A printer's heated bed loses heat downward, into its carrier. We want a layer that slows this, between the heating pad and the sheet-metal cover below.

Positions are from the bed's centre, x to the right and y to the rear.
- Heating pad: 400 x 400, up to 150 °C, facing down.
- Cover: 6.5 below the pad's face.
- The pad's lead joint is a lump 40 wide, 24 long and 4.5 high, centred at x = -45, y = 188. Its leads leave to the rear.
- Three levelling springs, 16 in diameter, pass through at (-180, -185), (180, -185) and (0, 185). They must not rub.

The bed moves only slowly up and down, and the layer carries nothing but itself. It must shed no fibres into the chamber. One per printer, 60 printers a year.

At 150 °C most foams harden or break down, so I use closed-cell silicone sponge rated for 200 °C. It sheds no fibres and sticks to the silicone pad with silicone glue.

The sheet is 6 mm thick. That fills the 6.5 mm space without being squeezed by the cover. It matches the pad at 400 x 400 mm, so it covers the heated area out to its edges.

Every cut goes straight through, so the piece is die cut from flat sheet in one stroke. The lead joint gets a notch 44 mm wide and 26 mm deep, open to the rear edge: 2 mm clear round the lump, and the leads can leave without a bend. Three 20 mm holes give the springs 2 mm all round. The nearest hole edges lie 5 mm from the outline, enough for a sheet that carries no load. The outer corners are rounded to 6 mm.

The model, in build123d:

```python
"""Bed insulation. The bed's centre is at x = 0, y = 355; z counts up from the top of the build glass, which puts the pad's lower face at z = -13.5."""

from typing import NamedTuple
from build123d import *

BUILD = 400
BED_Y = 355


class Coil(NamedTuple):
    wire: float
    outer: float
    active_coils: int
    free_length: float
    fitted_length: float


GLASS_T = 4
BED_T = 8
PAD_T = 1.5
BED_BOARD_T = 6
PAD_LEADS = (40, 24)
PAD_LEADS_AT = (-45, BED_Y + 188)
BED_UNDER = -GLASS_T - BED_T
CARRIER_Z = (-51, -36)
LEVEL_POINTS = [(-180, BED_Y - 185), (180, BED_Y - 185), (0, BED_Y + 185)]
LEVEL_COIL = Coil(2.5, 16, 5, 32, BED_UNDER - CARRIER_Z[1])  # 220 N; the rear one carries 105 N of the bed and a full print
X, Y, Z = Vector(1, 0, 0), Vector(0, 1, 0), Vector(0, 0, 1)
AXES = {"x": X, "y": Y, "z": Z}
CUT = Mode.SUBTRACT


def shifted(places, by):
    return [(u + by[0], v + by[1]) for u, v in places]


def raise_sketch(axis, sketch, span, mode=Mode.ADD):
    """Extrudes a sketch along an axis, between two levels."""
    plane = {"x": Plane.YZ.offset(min(span)), "y": Plane.XZ.offset(-min(span)), "z": Plane.XY.offset(min(span))}[axis]
    extrude(plane.location * sketch, amount=max(span) - min(span), dir=AXES[axis], mode=mode)


def pad(axis, size, r, places, span, mode=Mode.ADD):
    """Rectangles with round corners."""
    with BuildSketch(mode=Mode.PRIVATE) as outline:
        with Locations(*places):
            RectangleRounded(*size, r) if r else Rectangle(*size)
    raise_sketch(axis, outline.sketch, span, mode)


def rod(axis, d, places, span, mode=Mode.ADD):
    with BuildSketch(mode=Mode.PRIVATE) as outline:
        with Locations(*places):
            Circle(d / 2)
    raise_sketch(axis, outline.sketch, span, mode)


def drill(axis, d, places, span):
    rod(axis, d, places, span, CUT)


span = (BED_UNDER - PAD_T - BED_BOARD_T, BED_UNDER - PAD_T)
with BuildPart() as board:
    pad("z", (BUILD, BUILD), 6, [(0, BED_Y)], span)
    pad("z", (PAD_LEADS[0] + 4, 2 * PAD_LEADS[1] + 4), 5, shifted([PAD_LEADS_AT], (0, PAD_LEADS[1] / 2)), span, CUT)
    drill("z", LEVEL_COIL.outer + 4, LEVEL_POINTS, span)

result = board.part
```
